The housing is the middle of a sealed servo motor. It holds the stator, sheds its heat and joins the two end shields. Distances run back from its front end; x and y start at the shaft axis.

- Stator: 121.86 mm across, from 22 to 142 mm, bonded in at 130 °C; keyway on top, 3.2 wide and 3.2 deep; 45 N m peak.
- End shields at 0 and 172 mm: spigots 121.92 across and 6 long, with O-rings 122.8 across before squeezing; M6 screws reach 13 mm in at (−56, 34), (34, 56), (56, −34), (−34, −56).
- Mounting screws: four M8 with 16 mm washers beside the front end, on a 145 mm circle at 45°.
- Top, 64 mm above the axis: a 46 mm square terminal box centred at 146 mm, M3 screws 36 apart; grommet for a hole of 18 at 156 mm; M4 earth screw at 146 mm, x = 15; rating label, 35 wide and 52 long, centred at 74 mm.
- Room: 130 mm square.
- Coolant splash; 3,000 a year.

Everything but the bore and a few holes is the same along the length, so I cut the housing from a 6063-T6 extrusion, which also conducts heat well. The section includes cooling grooves and four 5 mm holes at the shield screws. These are the core size for M6, so the ends only need tapping, 16 mm deep.

The corners are notched to 43 mm from the axis and down to a barrel of 64.2 mm radius. A washer on the 145 mm circle reaches in to 64.5 mm, so it just clears.

The bore is extruded at 120.6 mm and turned to 122 mm from the front to 142 mm deep. The 0.7 mm step left there stops the stator. A second 122 mm seat, 7.5 mm long, takes the rear spigot. Both mouths open to 123.2 mm, wider than the O-rings, so these are led in and not cut.

Three 3 mm dowel holes on top key the stator: 45 / 0.061 / 3 = 246 N each. The outside is painted, with the earth seats bare.

The model, in CadQuery:

```python
"""Housing. z = 0 is its front end; z runs forward, y up, and x to the right as seen from the front.

socket_z, lead_hole_z, earth_at, label_z, dowels_z, stack_front and stack_rear count from the motor's mounting face, which lies flange_t ahead of the front end.
"""

import cadquery as cq

flange_t = 14
tie_at = [(-56, 34), (34, 56), (56, -34), (-34, -56)]  # the M6 screws of both end shields
tie_tap = 16
housing_half, housing_l, notch = 64, 172, 43
barrel_r = 64.2  # room for an ISO 7089 washer, 16 across, on each M8 mounting screw
groove_w = 2.6
side_grooves = [(10.5, 1.3), (15.7, 2.4), (20.9, 4), (26.1, 5.8), (31.3, 1.3), (36.5, 1.3)]  # from the middle, depth
top_grooves = [(26.5, 4), (32.5, 2), (38.5, 2)]
notch_grooves = [(53, 1), (58.5, 1)]
raw_bore, port_d = 120.6, 5  # as extruded
rear_seat_l, mouth_w, mouth_l = 7.5, 0.6, 1.6  # the mouths lead the O-rings in
socket_z, lead_hole_z, lead_hole_d = -160, -170, 18
earth_at = (15, -160)  # x and z of the earth screw under the terminal box
dowel_d, dowel_l, dowel_pitch = 3, 6, 20  # ISO 2338, three under the rating label: they clock the stator and key it, with 250 N each at peak torque
socket_holes = 36
label_z = -88
dowels_z = [label_z + k * dowel_pitch for k in (-1, 0, 1)]
stator_d = 122
stack_l = 120
stack_front = -36
stack_rear = stack_front - stack_l
socket_screws = [(a * socket_holes / 2, b * socket_holes / 2) for a in (-1, 1) for b in (-1, 1)]


def bar(width, height):
    """A bar of the housing's length, with rounded corners."""
    return cq.Workplane("XY").rect(width, height).extrude(-housing_l).edges("|Z").fillet(1.5)


def cross_body():
    """The body: a square whose corners are notched down to the barrel, for the mounting bolts."""
    barrel = (
        cq.Workplane("XY").circle(barrel_r).extrude(-housing_l)
        .intersect(cq.Workplane("XY").rect(110, 110).extrude(-housing_l))
    )
    return (
        bar(2 * housing_half, 2 * notch)
        .union(bar(2 * notch, 2 * housing_half))
        .union(barrel)
        .edges("|Z")
        .filter(lambda e: max(abs(e.Center().x), abs(e.Center().y)) < 54)
        .fillet(1.5)
    )


def grooves(dx, dy, width, height):
    """Four rounded grooves along the housing, dx and dy apart."""
    return (
        cq.Workplane("XY").rarray(dx, dy, 2, 2).rect(width, height)
        .extrude(-housing_l).edges("|Z").fillet(0.9)
    )


def extruded_housing():
    body = cross_body()
    for at, depth in side_grooves:
        body = body.cut(grooves(2 * housing_half, 2 * at, 2 * depth, groove_w))
    for at, depth in top_grooves:
        body = body.cut(grooves(2 * at, 2 * housing_half, groove_w, 2 * depth))
    for at, depth in notch_grooves:
        for dx, dy in ((2 * notch, 2 * at), (2 * at, 2 * notch)):
            body = body.cut(cq.Workplane("XY").rarray(dx, dy, 2, 2).circle(depth).extrude(-housing_l))
    body = body.cut(cq.Workplane("XY").circle(raw_bore / 2).extrude(-housing_l))
    return body.cut(cq.Workplane("XY").pushPoints(tie_at).circle(port_d / 2).extrude(-housing_l))


def turned(points):
    """A round piece from half its section, as (r, z)."""
    return cq.Workplane("XZ").polyline(points).close().revolve(360, (0, 0, 0), (0, 1, 0))


r, shoulder = stator_d / 2, stack_rear + flange_t
top = cq.Workplane(cq.Plane(origin=(0, housing_half, flange_t), xDir=(1, 0, 0), normal=(0, 1, 0)))

piece = (
    extruded_housing()
    .cut(turned([(0, 0), (r + mouth_w, 0), (r, -mouth_l), (r, shoulder), (0, shoulder)]))
    .cut(turned([(0, -housing_l), (r + mouth_w, -housing_l), (r, mouth_l - housing_l), (r, rear_seat_l - housing_l), (0, rear_seat_l - housing_l)]))
)
for z in (0, tie_tap - housing_l):
    piece = piece.cut(cq.Workplane("XY", origin=(0, 0, z)).pushPoints(tie_at).circle(3).extrude(-tie_tap))

result = (
    piece
    .copyWorkplane(top).pushPoints([(0, -lead_hole_z)]).hole(lead_hole_d, 10)
    .copyWorkplane(top).pushPoints([(x, -socket_z + z) for x, z in socket_screws]).hole(3, 10)
    .copyWorkplane(top).pushPoints([(earth_at[0], -earth_at[1])]).hole(4, 10)
    .copyWorkplane(top).pushPoints([(0, -z) for z in dowels_z]).hole(dowel_d, dowel_l)
)
```
